Design the top of a traditional white-painted bedside table, which carries a lamp and now and then 50 kg, in a room that is dry in winter and damp in summer. It lies on a case 500 mm wide and 520 deep, whose side frames leave a 440 mm span, and a crown moulding stands out 30 mm beyond the case at the front and sides; the rear goes against a wall, held 4.5 mm off it by the anti-tip straps and their screw heads on the case's back. Screws come up through the case, 10 mm proud, at 18.5 and 495.5 mm behind the case front, on the centreline and 160 mm to each side, and must not mark the surface; 2,000 tops are needed a year, shaped with stock cutters.

A solid wood top this wide would swell and shrink against the case, so I use 15 mm MDF, which stays put and paints smoothly. With 500 N at the middle of the 440 mm span, bending is 2.6 MPa, which is low for MDF.

The top overhangs the case by 37 mm at the front and sides, 7 mm past the crown, and ends flush with the case at the rear, so that only the 4.5 mm taken by the straps and their screws is left at the wall. That makes it 574 x 557 mm.

The moulded edge comes from stock radii. A 3 mm step set 12 mm in from the edge frames the surface. Below it the edge is rounded to 10 mm, and the remaining corners are eased to 1.5 mm. The rear edge stays square.

Six pilot holes in the underside are 11 mm deep. They clear the screws and leave 4 mm under the painted face.

The part in FreeCAD (millimetres):

```python
"""Top, underside at z = 0. x = 0 is the middle of the case's depth, 260 mm behind its front, which faces -x."""

import FreeCAD as App
import Part
from FreeCAD import Vector

DEPTH = 520
WIDTH = 500
STILE_W = 43
EASE = 1.5
PLY_T = 6
TOP_T, OVERHANG, STEP_W, STEP_H, THUMB_R = 15, 37, 12, 3, 10
PILOT_D = 2.5
PILOT_L = 11
BOARD_PLACES = (-160, 0, 160)
FRONT, REAR = -DEPTH / 2, DEPTH / 2 - PLY_T
RAIL_W = STILE_W - PLY_T
BOARD_SCREWS = [(x, y) for x in (FRONT + RAIL_W / 2, REAR - RAIL_W / 2) for y in BOARD_PLACES]


def board(overhang, z, thickness):
    """A board flush with the back, overhanging the front and both sides."""
    return Part.makeBox(
        DEPTH + overhang, WIDTH + 2 * overhang, thickness,
        Vector(FRONT - overhang, -WIDTH / 2 - overhang, z),
    )


def round_edges(shape, z, radius):
    """Fillet the front and side edges at height z, leaving the back one sharp."""
    edges = [
        e for e in shape.Edges
        if abs(e.CenterOfMass.z - z) < 1e-6 and e.CenterOfMass.x < DEPTH / 2 - 1e-6
    ]
    return shape.makeFillet(radius, edges)


top = board(OVERHANG, 0, TOP_T - STEP_H)
top = round_edges(top, TOP_T - STEP_H, THUMB_R)
top = round_edges(top, 0, EASE)

field = OVERHANG - STEP_W
top = top.fuse(
    round_edges(board(field, TOP_T - STEP_H, STEP_H), TOP_T, EASE)
).removeSplitter()

pilots = [Part.makeCylinder(PILOT_D / 2, PILOT_L, Vector(x, y, 0)) for x, y in BOARD_SCREWS]

result = top.cut(Part.makeCompound(pilots))
Part.show(result)
```
